An automated vehicle charges through two copper contacts under its steel floor. Each hangs on one of these pieces, which must keep it apart from the chassis.

Datum: the contact's centre, on the floor's underside.

- The contact's upper face lies 20 mm below the floor. It is flat for 66 mm along the vehicle and 26 mm wide, and has holes for M4 × 16 countersunk screws at ±15 mm. The copper is 5 mm thick.
- A live brass post, hexagonal and 10 mm across flats, rises from the contact's centre through a 22 mm hole in the floor.
- The floor is 4 mm thick, with clearance holes for M4 × 16 screws from above at ±24 mm.
- The current joint between post and copper must not rely on this piece, which may creep.
- 44 V; the dock's springs press up with about 50 N.
- Oily dust. 200 a year.

The piece is an insulator and spacer, so it is acetal, which is tough and easily tapped. It is sawn from flat bar, 30 × 64 × 20 mm, drilled and tapped.

The post passes through a 13 mm bore. Its corners measure 11.5 mm, so it goes through free and stands directly on the copper. The current joint is then clamped metal to metal, and creep in the plastic can't loosen it.

Contact and floor have separate screws, because one through both would join them electrically. The floor's screws at ±24 mm go 12 mm into the block and end 8 mm above the copper. The contact's screws at ±15 mm go in 11 mm and end 9 mm below the floor. Between the two lie 9 − 4 = 5 mm of plastic, ample at 44 V.

The model, in CadQuery:

```python
"""Contact block. z = 0 is the contact's upper face; the datum on the floor's underside lies at z = 20, and y runs along the vehicle."""

import cadquery as cq

CONTACT_BLOCK = (30, 64, 20)
CONTACT_BORE = 13
CONTACT_HOLES = [(0, -15), (0, 15)]
CONTACT_BLOCK_HOLES = [(0, -24), (0, 24)]

result = (
    cq.Workplane("XY")
    .rect(*CONTACT_BLOCK[:2])
    .circle(CONTACT_BORE / 2)
    .pushPoints([*CONTACT_HOLES, *CONTACT_BLOCK_HOLES])
    .circle(4 / 2)
    .extrude(CONTACT_BLOCK[2])
)
```
